- Lever that turns a push rod's stroke into the swing of a waving arm.
- Datum: the axis of its shaft, 10 mm across, which it must drive without slip or play.
- The shaft has a 4 mm cross hole, square to the lever, 5 below the face that carries the rod.
- The rod's M6 pin is 50 from the datum. It screws in from the rod's side, and its spacer has a foot 14 across.
- 30 swings a minute, ten hours a day. The arm's overload release limits the torque to 15 N m; the rod may then stand 43° to the lever.
- Sheltered from rain, but damp.
- 1,200 a year.

At 15 N m the rod pulls with 15 / (0.05 × sin 43°) = 440 N, so strength is easy and the joints decide the shape.

The lever is laser-cut from 10 mm S235 plate. That thickness puts the shaft's cross hole at mid-height and gives the M6 pin 10 of thread, so no nut is needed. The eye is 18 across, round the 14 mm spacer; the boss is 22.

A reamed 10 H7 bore keeps the lever square on the shaft, and a 4 mm spring pin through the boss carries the torque. The boss wall is 6 thick each side. There the pin presses with 15 / 0.016 = 940 N on 24 mm², or 39 MPa.

Bore, cross hole and thread are made in one jig after cutting, then the piece is zinc-plated with the precise holes masked.

CAD program (build123d, mm):

```python
"""Rocker."""

import math
from build123d import *

ROCKER = 50
LEVER_T = 10
LEVER_BOSS = 22
LEVER_EYE = 18
SHAFT_D = 10
CROSS_PIN = 4


def across(plane, spots, d, reach=700):
    """Round bars through the spots of a plane, for holes."""
    with BuildPart(mode=Mode.PRIVATE) as bars:
        with BuildSketch(plane):
            with Locations(*spots):
                Circle(d / 2)
        extrude(amount=reach, both=True)
    return bars.part


def link_outline(length, big, small):
    with BuildSketch(mode=Mode.PRIVATE) as outline:
        lean = math.degrees(math.asin((big - small) / 2 / length))
        with BuildLine():
            boss = CenterArc((0, 0), big / 2, 90 - lean, 180 + 2 * lean)
            eye = CenterArc((length, 0), small / 2, lean - 90, 180 - 2 * lean)
            Line(boss @ 1, eye @ 0)
            Line(eye @ 1, boss @ 0)
        make_face()
    return outline.sketch


def lever(length):
    with BuildPart(mode=Mode.PRIVATE) as arm:
        with BuildSketch():
            add(link_outline(length, LEVER_BOSS, LEVER_EYE))
            with Locations((length, 0)):
                Circle(3, mode=Mode.SUBTRACT)  # M6 for the link pin
        extrude(amount=LEVER_T)
    return arm.part


with BuildPart() as rocker:
    add(lever(ROCKER))
    Hole(SHAFT_D / 2)  # reamed H7
    add(across(Plane.XZ, [(0, LEVER_T / 2)], CROSS_PIN), mode=Mode.SUBTRACT)

result = rocker.part
```
